- One pole of a vehicle's charging port; a spring finger of the dock presses on it and brings 15 A.
- Datum: middle of the contact's outer face, which must lie flush with the vehicle's skin.
- The finger is 8 mm wide and lands up to 20 mm to either side of the middle.
- Behind lies an insulator with a pocket 90.8 x 11.8 mm, its floor 4 mm behind the skin.
- Two brass sleeves, 8 mm across with a 4.3 bore, stand behind the pocket's floor at 30 mm left and right. They lead the current on and take M4 screws from the front.
- The other pole's middle is 16 mm away.
- Indoors; wiped by the finger at every docking.
- 200 a year.

Copper carries the current easily: 15 A through 4 x 11 mm is 0.34 A/mm². The thickness comes from the pocket and the screws. An M4 countersink goes 2.2 mm deep, so 4 mm leaves a sound edge under the head, and nothing stands proud to catch the finger.

The bar is 90 x 11 mm with corners of radius 2, and drops into the pocket with 0.4 mm all round. That leaves 5 mm between the poles. The finger's edge comes to 24 mm from the middle, and the countersinks begin at 25.5, so it always stands on plain metal.

It's a flat blank, so I laser cut it, countersink the two holes and tumble off the burrs. Nickel plating keeps the face from tarnishing between dockings.

CAD program (FreeCAD, mm):

```python
"""Charging contact."""

import FreeCAD as App
import Part
from FreeCAD import Vector

CONTACT = (90, 11, 4)
CONTACT_SCREW_Y = 30
CLEAR = {2: 2.4, 3: 3.4, 4: 4.5, 5: 5.5, 6: 6.6, 8: 9, 10: 11}
SUNK_HEAD = 2.24
SIDES = (-1, 1)


def sunk(at, d, depth):
    """Cutter for a countersunk clearance hole, going down from its mouth."""
    r, head = CLEAR[d] / 2, SUNK_HEAD * d / 2
    hole = Part.makeCylinder(r, depth + 1, at - Vector(0, 0, depth + 0.5))
    sink = Part.makeCone(r, head, head - r, at - Vector(0, 0, head - r))
    return hole.fuse(sink)


def contact_holes():
    return [sunk(Vector(s * CONTACT_SCREW_Y, 0, 0), 4, CONTACT[2]) for s in SIDES]


length, width, thickness = CONTACT
bar = Part.makeBox(length, width, thickness, Vector(-length / 2, -width / 2, -thickness))
corners = [e for e in bar.Edges if e.BoundBox.ZLength > thickness / 2]
bar = bar.makeFillet(2, corners)
for hole in contact_holes():
    bar = bar.cut(hole)

result = bar.removeSplitter()
Part.show(result)
```
